- Keeps welding current out of a lathe's live centre: it sits between the steel tip that touches the work and the turning nose that carries it.
- Nose: 18 mm across, with a bore of 13 mm, 12 mm deep.
- Tip: a shank of 9.05 mm, 10 mm long, behind a shoulder 14 mm across.
- Both must hold by themselves when the work is taken away.
- Thrust 500 N, at times 800 N; 225 N across the axis.
- Welding voltage of up to 100 V between tip and nose; the work is warm.
- Seams close to the tip must stay in reach, so nothing may stand out beyond the nose's diameter.
- 80 a year, plus spares.

Metal must be kept apart on three sides: round the shank, under its end and behind the shoulder. A closed cup with a collar does all three.

Phenolic laminate insulates, stands warmth and is strong in compression. The cup is turned on rod, parted off and bored in a collet.

The sleeve is 13.05 mm outside and 9 mm inside, so it presses into the nose and grips the shank, with 0.05 mm each. That leaves a wall of 2 mm. The bore is 11 mm deep, 1 mm more than the shank, so the thrust goes through the shoulder and never through the 2 mm floor.

The collar is 18 mm across, flush with the nose, and 2 mm thick. Between the chamfers the shoulder bears on a ring from 10 to 13 mm: 800/54 = 15 MPa. From the shoulder to the nose, the way over the collar's surface is about 4 mm.

The part in CadQuery (millimetres):

```python
"""Tip insulator."""

import cadquery as cq

LEAD_IN = 0.5  # chamfer on seats, spigots and shaft ends
CENTRE_NOSE_D = 18
TIP_SHANK = 9
TIP_WALL, TIP_SEAT, TIP_GRIP = 2, 11, 0.05  # a laminate cup insulates the tip, so that no welding current enters the tailstock

cup = (
    cq.Workplane("XY")
    .circle(CENTRE_NOSE_D / 2)
    .extrude(TIP_WALL)
    .edges("%CIRCLE")
    .chamfer(LEAD_IN)
    .faces(">Z")
    .workplane()
    .circle((TIP_SHANK + 2 * TIP_WALL + TIP_GRIP) / 2)
    .extrude(TIP_SEAT)
    .faces(">Z")
    .edges()
    .chamfer(LEAD_IN)
    .faces("<Z")
    .workplane()
    .hole(TIP_SHANK, TIP_SEAT)
    .faces("<Z")
    .edges(cq.selectors.RadiusNthSelector(0))
    .chamfer(LEAD_IN)
)

result = cup
```
